We need the piece that holds down the rear end of the battery hatch on a survey drone and stiffens the fuselage skin behind it. Measure x aft from the nose and z up from the floor.

- Fuselage at x 570: crown at z 337, half width about 69 at z 310 and 97 at z 260. Skin and hatch are both 1.2 mm thick.
- The hatch's rear edge runs from x 562 at z 270 to x 591 at z 360. The fixed skin continues behind it.
- Two M3 screws hold the hatch, one a side, at x 558, z 310, square to the skin. They are undone at every battery change.
- Side rails end at x 549.9, between z 260 and 275. Below z 260 the sides must stay free for the leads to the wings, and the next strip aft starts at x 594.6.

Suction lifts the hatch with about 40 N in a dive, half of it here. The battery leads pass underneath, so keep the middle open. 60 a year.

The piece has to support two skins that meet on a sloping edge, so I make it an arch wide enough for both: x 550 to 594. Its 1 mm flange follows the fuselage 1.4 mm under the outside, which is the skin plus 0.2 mm of glue. The aft part is bonded to the fixed skin, and the hatch rests on the forward part.

A double-curved arch with bosses square to the skin suits sintered PA12, which needs no tool at 60 a year.

A 1.6 mm web at the aft end reaches 9 mm below the outside. It stiffens the arch and leaves the middle free for the leads. The arch stops at z 260, above the leads to the wings, and its front meets the ends of the rails.

The screws are undone often, so they don't thread into nylon. Each has a 9 mm boss with a 4 mm hole for a heat-set M3 insert. About 10 N of suction on each is a light load for it.

CAD program (CadQuery, mm):

```python
"""Hatch frame."""

import math
import cadquery as cq

Y = cq.Vector(0, 1, 0)
SIDES = (-1, 1)  # left, right
BOND = 0.2
M3_INSERT = 4
HULL = [
    (0, 0, 201, 201, 0.50, 0.10, 0),
    (8, 14, 194, 210, 0.50, 0.20, 0),
    (25, 27, 189, 221, 0.49, 0.30, 0),
    (60, 48, 183, 240, 0.48, 0.38, 0),
    (130, 78, 175, 272, 0.45, 0.40, 0.005),
    (220, 100, 168, 305, 0.42, 0.35, 0.012),
    (330, 113, 163, 334, 0.38, 0.26, 0.025),
    (450, 115, 160, 349, 0.35, 0.18, 0.04),
    (570, 107, 160, 337, 0.34, 0.15, 0.05),
    (700, 88, 160, 306, 0.36, 0.12, 0.055),
    (850, 60, 163, 267, 0.39, 0.10, 0.055),
    (1000, 39, 165, 236, 0.43, 0.06, 0.04),
    (1150, 29, 166, 220, 0.47, 0.02, 0.015),
    (1270, 26, 166, 216, 0.50, 0, 0),
    (1400, 23, 168, 214, 0.50, 0, 0),
]
HULL_WALL = 1.2
HULL_FIT = HULL_WALL + BOND
FLANGE, WEB = 1.0, 1.6  # of the frames
HATCH_SCREW = (558, 310)
HATCH_FRAME = (550, 594)
LONGERON_Z = (260, 275)


def block(x, y, z):
    """A box between the given limits."""
    return (
        cq.Workplane("XY")
        .box(x[1] - x[0], y[1] - y[0], z[1] - z[0], centered=False)
        .translate((x[0], y[0], z[0]))
    )


def on_axis(place, z, d):
    """A cylinder on the z axis of a place."""
    return cq.Workplane(place).workplane(offset=z[0]).circle(d / 2).extrude(z[1] - z[0])


def smooth(xs, ys):
    """The fair curve (a natural cubic spline) through the points."""
    h = [b - a for a, b in zip(xs, xs[1:])]
    bend, pivot, load = [0.0] * len(xs), [1.0], [0.0]
    for k in range(1, len(h)):
        share = h[k - 1] / pivot[-1] if k > 1 else 0
        pivot.append(2 * (h[k - 1] + h[k]) - share * h[k - 1])
        load.append(6 * ((ys[k + 1] - ys[k]) / h[k] - (ys[k] - ys[k - 1]) / h[k - 1]) - share * load[-1])
    for k in range(len(h) - 1, 0, -1):
        bend[k] = (load[k] - h[k] * bend[k + 1]) / pivot[k]

    def value(x):
        k = min(max(sum(v <= x for v in xs) - 1, 0), len(h) - 1)
        t = (x - xs[k]) / h[k]
        return (1 - t) * ys[k] + t * ys[k + 1] - h[k] ** 2 * t * (1 - t) * ((2 - t) * bend[k] + (1 + t) * bend[k + 1]) / 6

    return value


def spline(points, ends=None):
    return cq.Edge.makeSpline(points, tangents=ends, parameters=list(range(len(points))), scale=False)


HULL_CURVES = [smooth([math.sqrt(row[0]) for row in HULL], column) for column in list(zip(*HULL))[1:]]
ARC_STEPS = 24


def hull_row(x):
    return [f(math.sqrt(max(x, 0.001))) for f in HULL_CURVES]


def hull_skin(x, a):
    """The outside at x, at the angle a from the back (0) over the right side to the belly (pi)."""
    width, belly, back, widest, crown, hollow = hull_row(x)
    c, mid = math.cos(a), belly + (back - belly) * widest
    y = width * math.sin(a) * (1 + crown * ((1 + c) / 2) ** 4) * (1 - hollow * math.exp(-(((abs(a) - 1.08) / 0.26) ** 2)))
    return cq.Vector(x, y, mid + (back - belly) / 2 * c + ((back + belly) / 2 - mid) * c * c)


def hull_normal(x, a):
    here = hull_skin(x, a)
    return (hull_skin(x + 0.001, a) - here).cross(hull_skin(x, a + 0.001) - hull_skin(x, a - 0.001)).normalized()


def hull_point(x, a, depth):
    """The point at x that lies so deep under the outside."""
    source = x
    for _ in range(3):
        normal = hull_normal(source, a)
        source = x + depth * normal.x
    p = hull_skin(source, a) - normal * depth
    return cq.Vector(x, p.y, p.z)


def hull_spot(x, z, side=1):
    """A place on the outside at x and z, its z axis pointing out."""
    low, high = 0, math.pi
    for _ in range(40):
        a = (low + high) / 2
        low, high = (a, high) if hull_skin(x, a).z > z else (low, a)
    return cq.Plane(origin=hull_skin(x, side * a), normal=hull_normal(x, side * a))


def hull_arc(x, depth):
    """The right half of a section."""
    points = [hull_point(x, math.pi * k / ARC_STEPS, depth) for k in range(ARC_STEPS + 1)]
    ends = [Y * points[1].y, Y * -points[-2].y]
    for k in (0, -1):
        points[k] = cq.Vector(x, 0, points[k].z)
    return spline(points, ends)


def hull_stations(x0, x1):
    count = max(4, math.ceil((math.sqrt(x1) - math.sqrt(x0)) / 0.9) + 1)
    return [(math.sqrt(x0) + (math.sqrt(x1) - math.sqrt(x0)) * k / (count - 1)) ** 2 for k in range(count)]


def hull(x0, x1, depth):
    """The solid fuselage between two stations, so deep under its outside."""
    arcs = [hull_arc(x, depth) for x in hull_stations(x0, x1)]
    wires = [cq.Wire.assembleEdges([arc, arc.mirror("XZ")]) for arc in arcs]
    return cq.Workplane(obj=cq.Solid.makeLoft(wires))


ALL = (-1500, 1500)
HATCH_SCREWS = [hull_spot(*HATCH_SCREW, s) for s in SIDES]


def web(x, rim, thick=WEB):
    """A wall across the fuselage, open but for a rim."""
    window = hull(x - 2, x + thick + 2, rim)
    return block((x, x + thick), (-140, 140), (140, 370)).cut(window)


def flanged(x, inside):
    """A flange that follows the skin, with the webs and bosses that stand inside it."""
    room = hull(x[0] - 1, x[1] + 1, HULL_FIT + FLANGE).cut(inside)
    return hull(*x, HULL_FIT).cut(room)


x = HATCH_FRAME[1] - WEB
inside = web(x, 9, thick=WEB + 1)
for place in HATCH_SCREWS:
    inside = inside.union(on_axis(place, (-7.5, 0), 9))

frame = flanged(HATCH_FRAME, inside).cut(block(ALL, ALL, (100, LONGERON_Z[0])))
for place in HATCH_SCREWS:
    frame = frame.cut(on_axis(place, (-8, 0), M3_INSERT))

result = frame
```
